- A hinged side screen on a kebab machine's gas heater; it keeps the radiant heat on the meat and is swung by hand as the stack shrinks.
- Datum: its vertical hinge axis, at the underside of the heater's casing. The casing's top face is 726 mm higher.
- At each face a shoulder screw forms the hinge, with a shoulder 6 mm across and 3 mm long. A 0.3 mm shim lies against the casing, and a wave washer under the screw's head gives friction.
- Swing: 110°. The wing must stay where it is put.
- It should reach at least 100 mm from the axis beside the meat.
- With the heater forward and upright, a turning plate's rim comes within 45 mm of the axis, 73 to 77 mm up.
- The heater also tilts by up to 10°, its lower end towards the meat. Forward and at full tilt, the rim comes within 30 mm of the axis, about 60 mm up.
- Radiant heat, fat, knocks. 200 a year.

Heat and knocks call for 2 mm stainless 304, laser-cut and folded in one piece, so that no joint can loosen.

Tabs at top and bottom lie outside the casing, with 6.2 mm holes on the 6 mm shoulders. Shim and sheet use 2.3 mm of the 3 mm shoulder. The wave washer works in the remaining 0.7 mm and holds the wing by friction.

The screen stands 12 mm off the axis. It runs 70 mm, then bends 28° towards the meat for another 46 mm, and so reaches about 116 mm. The bend also stiffens the tall sheet.

At the height of the turning plate, that reach would hit its rim. Below 101 mm the wing therefore narrows to 20 mm, in a 15 mm radius. From 86 mm down it stays within 25 mm of the axis, which clears the rim by 20 mm while the heater is upright, and by about 5 mm at full tilt. The tilt sets this width: at 36 mm the wing would reach 39 mm from the axis, and clear the rim by 6 mm with the heater upright, but at full tilt, swung in, it would hit the rim by about 9 mm. The top tab has a toothed edge of 34 mm radius; the hinge doesn't need it.

CAD program (OpenSCAD, mm):

```openscad
// Left wing. The underside of the heater's casing, the datum, is at z = 214.

$fn = 96;
eps = 0.01;

HEATER_Z = [216, 938];
HEATER_PLATE_T = 2;
WING_T = 2;
WING_BEND_R = 2;  // inner radius
WING_SHIM = 0.3;
WING_OFFSET = 12;
WING_LEGS = [70, 46];
WING_KINK = 28;
WING_NOTCH = [20, 315];  // the lower part's width, which clears the turning plate at full tilt, and its top
QUADRANT_R = 34;
QUADRANT_STEP = 8;
QUADRANT_TEETH = [8:QUADRANT_STEP:104];

face = -WING_OFFSET;
first = WING_LEGS[0];
second = WING_LEGS[1];
stub = WING_NOTCH[0];
notch = WING_NOTCH[1];
low = HEATER_Z[0] - HEATER_PLATE_T - WING_SHIM;
top = HEATER_Z[1] + HEATER_PLATE_T + WING_SHIM;

function polar(radius, degrees) = radius * [cos(degrees), sin(degrees)];

function arc(centre, r, from, to) =
    let (n = max(1, ceil(abs(to - from) / 360 * $fn)))
    [for (i = [0:n]) centre + polar(r, from + (to - from) * i / n)];

// A corner [x, y, r] is rounded to the radius r; a corner [x, y] stays sharp.
function corner(before, c, after) =
    let (
        p = [c[0], c[1]],
        u = [before[0], before[1]] - p,
        v = [after[0], after[1]] - p,
        a = u / norm(u),
        b = v / norm(v),
        half = acos(a * b) / 2,
        centre = p + (a + b) / norm(a + b) * c[2] / sin(half),
        start = p + a * c[2] / tan(half) - centre,
        from = atan2(start[1], start[0]),
        turn = (180 - 2 * half) * sign(cross(-a, b))
    )
    arc(centre, c[2], from, from + turn);

function outline(corners) =
    let (n = len(corners))
    [for (k = [0:n - 1])
        each len(corners[k]) > 2
            ? corner(corners[(k + n - 1) % n], corners[k], corners[(k + 1) % n])
            : [corners[k]]];

// Quarter bend from the front panel to a panel above it, about the x axis
module bend(width) {
    rotate([90, 0, 90])
        linear_extrude(width)
            polygon(concat(
                [[-WING_BEND_R - WING_T, -eps]],
                arc([0, 0], WING_BEND_R + WING_T, 180, 90),
                [[eps, WING_BEND_R + WING_T], [eps, WING_BEND_R]],
                arc([0, 0], WING_BEND_R, 90, 180),
                [[-WING_BEND_R, -eps]]
            ));
}

module front_panel(setback) {
    relief = first - setback - WING_T;
    tab = first - 6;
    translate([0, face, 0])
        rotate([90, 0, 0])
            linear_extrude(WING_T)
                polygon(outline([
                    [0, low + WING_BEND_R],
                    [stub, low + WING_BEND_R],
                    [stub, notch, 15],
                    [first - setback, notch],
                    // bend relief of the kink
                    [first - setback, top - 4],
                    [relief, top - 4],
                    [relief, top - 4 + WING_T],
                    [first, top - 4 + WING_T],
                    [first, top],
                    // bend relief of the top
                    [tab + WING_T, top],
                    [tab + WING_T, top - WING_BEND_R - WING_T],
                    [tab, top - WING_BEND_R - WING_T],
                    [tab, top - WING_BEND_R],
                    [0, top - WING_BEND_R]
                ]));
}

module kinked_panel(setback) {
    pivot = [first - setback, face - WING_BEND_R - WING_T];
    end = [first, face] + polar(second, -WING_KINK);
    translate([0, 0, notch])
        linear_extrude(top - 4 - notch)
            polygon(concat(
                [[pivot[0] - eps, face]],
                arc(pivot, WING_BEND_R + WING_T, 90, 90 - WING_KINK),
                [end, end - polar(WING_T, 90 - WING_KINK)],
                arc(pivot, WING_BEND_R, 90 - WING_KINK, 90),
                [[pivot[0] - eps, face - WING_T]]
            ));
}

module top_panel() {
    teeth = [for (a = QUADRANT_TEETH)
        each [polar(QUADRANT_R, a), polar(QUADRANT_R - 1.5, a + QUADRANT_STEP / 2)]];
    translate([0, 0, top])
        linear_extrude(WING_T)
            polygon(outline(concat(
                [
                    [-11 * WING_BEND_R / (-4 - face), face + WING_BEND_R],
                    [first - 6, face + WING_BEND_R],
                    [first - 6, teeth[0][1], 2]
                ],
                [for (k = [0:len(teeth) - 2]) teeth[k]],
                [[-11, -4, 4]]
            )));
    translate([0, face + WING_BEND_R, top - WING_BEND_R])
        bend(first - 6);
}

module low_panel() {
    translate([0, 0, low - WING_T])
        linear_extrude(WING_T)
            polygon(outline([
                [-9 * WING_BEND_R / (-4 - face), face + WING_BEND_R],
                [stub, face + WING_BEND_R],
                [stub, 0, 2],
                [9, 9, 4],
                [-9, 9, 6],
                [-9, -4, 4]
            ]));
    translate([0, face + WING_BEND_R, low + WING_BEND_R])
        mirror([0, 0, 1])
            bend(stub);
}

// Its pivot is the z axis.
module wing() {
    setback = (WING_BEND_R + WING_T) * tan(WING_KINK / 2);
    difference() {
        union() {
            front_panel(setback);
            kinked_panel(setback);
            top_panel();
            low_panel();
        }
        translate([0, 0, low - WING_T - eps])
            cylinder(d = 6.2, h = top - low + 2 * WING_T + 2 * eps);
    }
}

mirror([1, 0, 0])
    wing();
```
